An open gear pair under a welding turntable has a wall round it but no cover. Slots in the table above are open at the bottom, so spatter and fingers can reach the teeth. Please design the cover.

The wall is 2 mm thick. Its outside follows a 175 mm radius about the table's axis and a 60 mm radius about the pinion's axis, 194 mm away, joined by tangents. The gear's teeth reach a radius of 164 mm and end below the wall's rim.

Two things turn and must come up through the cover: the gear's boss, 300 mm in diameter, and the pinion's end washer, 44 mm. The underside of the table turns 8 mm above the rim. The cover carries no load. 200 a year.

With 8 mm of height to use, the cover is a flat sheet: 2 mm S235, laser-cut and welded to the rim. That leaves 6 mm under the turning table.

Its outline runs 1 mm inside the wall's outer face, at radii of 174 and 59 mm. It therefore ends over the middle of the wall and leaves a small step for the fillet weld.

The two openings are 306 and 50 mm across, which is 3 mm of gap round the boss and the washer. That is too narrow for a finger, and wide enough for a welded sheet part that is not machined. Spatter finer than 3 mm can still fall through. It lands on the flat faces of the gear and the pinion, inside the roots of their teeth, but may roll on into the teeth when the table tilts. The band left between 153 and 174 mm covers the gear's teeth completely.

Against fine spatter the cover as drawn therefore falls short. It needs two rings of 3 mm aramid felt glued on top, 300 x 320 mm round the boss and 44 x 64 mm round the washer. They touch what turns, close both gaps and leave 3 mm under the table.

CAD program (build123d, mm):

```python
"""Guard lid."""

import math
from build123d import *

GUARD_T = 2
GUARD_R = 175
GUARD_NOSE_R = 60
GUARD_GAP = 3  # of its lid, round what turns; the lid keeps out fingers and most of the spatter that comes through the table's slots
PINION_TEETH = 17
RING_TEETH = 80
TURN_MODULE = 4
TURN_PINION_AT = (-TURN_MODULE * (RING_TEETH + PINION_TEETH) / 2, 0)
WASHER_D = 44
GEAR_BOSS_D = 300
CUT = Mode.SUBTRACT
LOW = (Align.CENTER, Align.CENTER, Align.MIN)
HERE = [(0, 0)]


def rod(d, z0, z1, at=HERE, mode=Mode.ADD):
    with Locations(*[(x, y, z0) for x, y in at]):
        Cylinder(d / 2, z1 - z0, align=LOW, mode=mode)


def bore(d, z0, z1, at=HERE):
    rod(d, z0, z1, at, CUT)


GUARD_ANGLE = math.degrees(math.acos((GUARD_R - GUARD_NOSE_R) / TURN_PINION_AT[0]))  # where its straights leave the large arc


def guard_outline(inset):
    with BuildSketch() as shape:
        with BuildLine():
            front = CenterArc((0, 0), GUARD_R - inset, -GUARD_ANGLE, 2 * GUARD_ANGLE)
            nose = CenterArc(TURN_PINION_AT, GUARD_NOSE_R - inset, GUARD_ANGLE, 360 - 2 * GUARD_ANGLE)
            Line(front @ 1, nose @ 0)
            Line(nose @ 1, front @ 0)
        make_face()
    return shape.sketch


with BuildPart() as lid:
    extrude(guard_outline(GUARD_T / 2), GUARD_T, dir=(0, 0, 1))
    bore(GEAR_BOSS_D + 2 * GUARD_GAP, 0, GUARD_T)
    bore(WASHER_D + 2 * GUARD_GAP, 0, GUARD_T, [TURN_PINION_AT])

result = lid.part
```
